Pressure housing for the colour zoom camera of an inspection vehicle, at 300 m (3.0 MPa). 20 a year.

Datum: the front rim; distances run backward.
- Window: acrylic, 52 mm nominal diameter, 10 mm thick, flush with the rim, on a fibre ring 51 × 44 × 2 mm. A 2 mm O-ring seals it at the front.
- Retaining ring: 316, with an M60 × 1 female thread 7.5 mm long. It comes off when a window is scratched.
- Rear cap: 52 mm spigot, 16 mm long, stepped up to 53.4 mm over the 8.5 mm next to its flange. Its 2 mm O-ring sits 12.5 mm from the rear face, and three radial M3 screws hold it 5.5 mm from that face.
- Camera: a 30 × 30 mm block with lens and two lasers, fixed to the cap. It reaches 128 mm forward from the spigot's end and lies within 24 mm of the axis. The lens and lasers at its front lie within 20 mm.
- Mount: a 60 mm saddle and a 12 mm strap, centred 87 mm back.

The length follows from what goes in: 16 mm of cap, 128 mm of camera, 12 mm of window and ring, and 4 mm of air make 160 mm.

The saddle fixes the outside at 60 mm. A 52 mm bore clears the camera and leaves 4 mm of wall, stressed to 2 × 3.0 × 30² / (30² − 26²) = 24 MPa.

At the front a 3 mm shoulder narrows the bore to 44 mm. The sea presses the window onto it with 6,400 N, which is 12 MPa on the fibre ring and 13 MPa of shear in the shoulder. The window's pocket widens to 55.2 mm over its first 2.7 mm for the O-ring.

At the rear the bore is 1.5 mm wider until past the screw holes, so the cap's O-ring slides in uncut.

It is turned from 316. The retaining ring is the same steel, so the thread that must still open after months at sea has no galvanic pair. But 316 galls on 316, and a dry thread can seize: it is coated with metal-free anti-seize paste each time the ring goes on. The paste is kept off the acrylic, which it may craze.

CAD program (CadQuery, mm):

```python
"""Camera can."""

import cadquery as cq

CLEAR = {3: 3.4, 4: 4.5, 5: 5.5, 6: 6.6, 8: 9}
GLAND_DEPTH = 1.6
GLAND_WIDTH = 2.7
MOUTH_STEP = 1.5
MOUTH_RAMP = 2
MOUTH_PAST = 3
CAN_D = 60
CAN_BORE = 52
CAN_THROAT_D = 44
CAN_THROAT = 15
CAMERA_LENGTH = 160
CAMERA_PORT = (52, 10)
CAN_SCREW_IN = 5.5
CAN_ANGLES = (90, 210, 330)
BEZEL_THREAD = 8
BEZEL_RELIEF = 2.5
GASKET_T = 2


def turn(*corners):
    """Revolves a half section of (diameter, z) corners about z."""
    return (
        cq.Workplane("XZ")
        .polyline([(d / 2, z) for d, z in corners])
        .close()
        .revolve(360, (0, 0, 0), (0, 1, 0))
    )


def stepped_mouth(bore, z, way, screw_in):
    """The corners of a sealing bore, from its mouth at z inward: wide under the screws, then a ramp that squeezes the O-ring."""
    mouth = bore + MOUTH_STEP
    step = z + way * (screw_in + MOUTH_PAST)
    return [(mouth + 2 * 0.5, z), (mouth, z + way * 0.5), (mouth, step), (bore, step + way * MOUTH_RAMP)]


def window_mouth(thread_d, window):
    """The corners of a can's front, from the window's seat out to the relief behind the bezel's thread."""
    d, t = window
    seal_d, seal_z, relief_d = d + 2 * GLAND_DEPTH, -GLAND_WIDTH, thread_d - 1.6
    return [
        (d, -t - GASKET_T),
        (d, seal_z),
        (seal_d, seal_z),
        (seal_d, 0),
        (thread_d - 2 * 0.7, 0),
        (thread_d, -0.7),
        (thread_d, -BEZEL_THREAD),
        (relief_d, -BEZEL_THREAD),
        (relief_d, -BEZEL_THREAD - BEZEL_RELIEF),
    ]


length = CAMERA_LENGTH

tube = turn(
    (CAN_THROAT_D, -CAMERA_PORT[1] - GASKET_T),
    *window_mouth(CAN_D, CAMERA_PORT),
    (CAN_D, -BEZEL_THREAD - BEZEL_RELIEF),
    (CAN_D, -length + 0.5),
    (CAN_D - 2 * 0.5, -length),
    *stepped_mouth(CAN_BORE, -length, 1, CAN_SCREW_IN),
    (CAN_BORE, -CAN_THROAT),
    (CAN_THROAT_D, -CAN_THROAT),
)

can_hole = (
    cq.Workplane("YZ", origin=(CAN_D / 2, 0, CAN_SCREW_IN - length))
    .circle(CLEAR[3] / 2)
    .extrude(-5)
)
for angle in CAN_ANGLES:
    tube = tube.cut(can_hole.rotate((0, 0, 0), (0, 0, 1), angle))

result = tube
```
